- Covers the rear of a 24 kV connector and earths the metal test hexagon there. The fitter pulls it off by hand to test for voltage.
- Datum: x = 0 lies 22 mm in front of the connector's rear face, positive to the rear.
- Connector body: conductive earthed rubber, 78 mm across, ending at x = 22. A groove 76 mm across runs round it from x = -2 to 4.
- Hexagon: 24 mm across flats, from x = 22 to 31. It must be in firm electrical contact whenever the cap is on.
- Carries well under 1 mA.
- May be flooded or touched in service.
- Room: 100 mm across, and to x = 68.5.
- 30,000 a year.

The cap must conduct, seal and snap, so it is one moulding in carbon-filled EPDM.

Its bore is 76 mm on the 78 mm body. That squeeze keeps water out and makes the earth contact. A 75 mm lip at the rim drops into the body's groove. It stretches only 4% to pass over the body, so it comes off by hand, and it strips off its moulding core the same way.

Inside, a short round sleeve is bored 25.7 mm. The hexagon's corners measure 27.7 mm, so the 6 mm long sleeve grips each by 1 mm. Its wall is 2.5 mm, thin enough to give.

The outside is 82 mm across and 34 mm long, and slopes in to a 25 mm flat at the back. The roof over the hexagon is 3 mm thick. The rubber is injected at the middle of that flat.

The part in OpenSCAD (millimetres):

```openscad
// Cap.

$fn = 192;

GRIP = 1;
PALM_T = 16;
WASHER_T = 3;
SPRING_H = 4.5;
SCREW_HEX_L = 8;
CUP_L = 7;
INSERT_PROUD = 0.5;
TEST_AF = 24;
TEST_PROUD = 9;
PLUG_L = 64;
SEAT_X = PALM_T / 2 + WASHER_T + SPRING_H;
INSERT_X = SEAT_X + SCREW_HEX_L - CUP_L;
PLUG_X = INSERT_X + INSERT_PROUD;
REAR_X = PLUG_X + PLUG_L;
BODY_D = 78;
GROOVE_TO = 63;
GROOVE_RAMP = 1.5;
CAP_D = 82;
CAP_X = 59;
CAP_SKIRT_L = 23;
CAP_L = 34;
CAP_FLAT_D = 25;
CAP_T = 2.5;
CAP_BOSS_L = 6;
CAP_LIP_D = 75;

function unit(v) = v / norm(v);

// The points of an arc of radius r that rounds corner p, on the way from a to b.
function arc(a, p, b, r) =
    let (
        u = unit(a - p),
        v = unit(b - p),
        half = acos(u * v) / 2,
        centre = p + unit(u + v) * r / sin(half),
        start = p + u * r / tan(half) - centre,
        from = atan2(start.y, start.x),
        sweep = sign(cross(v, u)) * (180 - 2 * half),
        steps = ceil($fn * abs(sweep) / 360)
    )
    [for (i = [0:steps]) centre + r * [cos(from + sweep * i / steps), sin(from + sweep * i / steps)]];

function rounded(corners) =
    let (n = len(corners), points = [for (c = corners) [c[0], c[1]]])
    [for (i = [0:n - 1])
        each len(corners[i]) > 2
            ? arc(points[(i + n - 1) % n], points[i], points[(i + 1) % n], corners[i][2])
            : [points[i]]];

// A half section, revolved about X. Each corner is [along the axis, radius], with its rounding as a third.
module revolved(corners) {
    rotate([0, 90, 0])
        rotate_extrude()
            polygon([for (p = rounded(corners)) [p.y, p.x]]);
}

bore = BODY_D / 2 - GRIP;
lip = CAP_LIP_D / 2;
lip_l = GROOVE_TO - CAP_X;
roof = REAR_X + TEST_PROUD - CAP_X;
hold = TEST_AF / sqrt(3) - GRIP;  // grips the test point's corners, and so earths it
slope = (CAP_L - CAP_SKIRT_L) / (CAP_D - CAP_FLAT_D) * 2;

module cap() {
    revolved([
        [0, lip + 1],
        [0, CAP_D / 2, 1.5],
        [CAP_SKIRT_L, CAP_D / 2, 1],
        [CAP_L, CAP_FLAT_D / 2, 2],
        [CAP_L, 0],
        [roof, 0],
        [roof, hold],
        [roof - CAP_BOSS_L, hold, 1],
        [roof - CAP_BOSS_L, hold + CAP_T, 1],
        [CAP_L - CAP_T - slope * (hold + CAP_T - CAP_FLAT_D / 2), hold + CAP_T, 1],
        [CAP_L - CAP_T - slope * (bore - CAP_FLAT_D / 2), bore, 1],
        [lip_l + GROOVE_RAMP, bore],
        [lip_l, lip, 1],
        [2, lip, 1]
    ]);
}

cap();
```
